We need a folding handle, used in pairs, for a cassette carried in one gloved hand. Datum: its pivot axis, at mid-width.

It folds into a tray whose floor is 4 mm below the axis; nothing may stand more than 5.5 mm above the axis when folded. Its legs run in channels from 41 to 50 mm either side of the middle, each on a 3.5 mm pin. The grip must lie in a gap from 34.5 to 64.5 mm out from the axis. It rests on the tray floor when down.

The partner's axis is parallel, 60 mm away, and the raised grips meet over the middle, about 27° past upright. Carried level in the hand, the cassette should lean back about 3°. Worst load is 130 N on each handle. It gets wet with water and isopropanol. 4,000 a year.

The handle is a flat U, so it is milled from 6061-T6 plate, turned over, faced off and cross drilled. At 8 mm thick, with the axis in the middle, it lies on the floor and ends 4 mm above the axis. Legs 8 mm wide run freely in the 9 mm channels, and 3.8 mm holes turn on the pins.

The heel reaches only 3.7 mm behind the axis, so it clears the floor by 0.3 mm when the handle is upright.

Four finger scallops at 20 mm pitch leave the grip 7 mm thick. With 130 N at the middle of a 91 mm span, that section sees under 50 MPa. The grip slants 3.5°, longer at the rear, which gives the 3° lean at the carrying angle. Edges are rounded 1 mm for the glove.

The part in CadQuery (millimetres):

```python
"""Handle."""

from math import cos, radians, sin, sqrt, tan
import cadquery as cq

HANDLE_L, HANDLE_W, HANDLE_T, LEG_W = 55.5, 99, 8, 8
HANDLE_R, HANDLE_EDGE_R = 8, 1
FINGERS, FINGER_PITCH, GRIP_W, CUSP_R = 4, 20, 7, 3
GRIP_SLANT = 3.5  # held level, the grips tip the open front upward
HEEL_L = 3.7  # short enough to lift off the tray as the handle rises
PIVOT_HOLE = 3.8


def handle_outline():
    """A U with a slanted, scalloped grip; the pivot lies on the y axis."""
    slant = radians(GRIP_SLANT)
    side, slope = HANDLE_W / 2, tan(slant)
    finger_ys = [(i - (FINGERS - 1) / 2) * FINGER_PITCH for i in range(FINGERS)]
    inside = side - LEG_W
    finger_r = inside - finger_ys[-1]
    finger_xs = [HANDLE_L - GRIP_W - finger_r + y * slope for y in finger_ys]

    # neighbouring finger circles meet in cusps, square to their line of centres
    cusp_h = sqrt(finger_r**2 - (FINGER_PITCH / 2 / cos(slant)) ** 2)
    arc_ends = [
        ((x0 + x1) / 2 + cusp_h * cos(slant), (y0 + y1) / 2 - cusp_h * sin(slant))
        for x0, x1, y0, y1 in zip(finger_xs, finger_xs[1:], finger_ys, finger_ys[1:])
    ]
    arc_ends.append((finger_xs[-1], inside))

    outline = (
        cq.Workplane("XY", origin=(0, 0, -HANDLE_T / 2))
        .moveTo(-HEEL_L, -inside)
        .lineTo(finger_xs[0], -inside)
    )
    for x, y, end in zip(finger_xs, finger_ys, arc_ends):
        outline = outline.threePointArc((x + finger_r, y), end)
    return (
        outline.lineTo(-HEEL_L, inside)
        .lineTo(-HEEL_L, side)
        .lineTo(HANDLE_L + side * slope, side)
        .lineTo(HANDLE_L - side * slope, -side)
        .lineTo(-HEEL_L, -side)
        .close()
    )


handle = handle_outline().extrude(HANDLE_T)

# outer corners, then the cusps between the fingers
handle = handle.edges("|Z").filter(lambda e: e.Center().x > HANDLE_L - GRIP_W).fillet(HANDLE_R)
handle = (
    handle.edges("|Z")
    .filter(lambda e: abs(e.Center().y) < (FINGERS - 1) / 2 * FINGER_PITCH)
    .fillet(CUSP_R)
)

# all top and bottom edges but the heels
handle = handle.faces("|Z").edges("not <X").fillet(HANDLE_EDGE_R)

# round heels
heel_cut = (
    cq.Workplane("XZ", origin=(HANDLE_T / 2 - HEEL_L, 0, 0))
    .moveTo(0, HANDLE_T / 2)
    .threePointArc((-HANDLE_T / 2, 0), (0, -HANDLE_T / 2))
    .lineTo(-HANDLE_T, -HANDLE_T / 2)
    .lineTo(-HANDLE_T, HANDLE_T / 2)
    .close()
    .extrude(HANDLE_W, both=True)
)
pivot = cq.Workplane("XZ").circle(PIVOT_HOLE / 2).extrude(HANDLE_W, both=True)

result = handle.cut(heel_cut).cut(pivot)
```
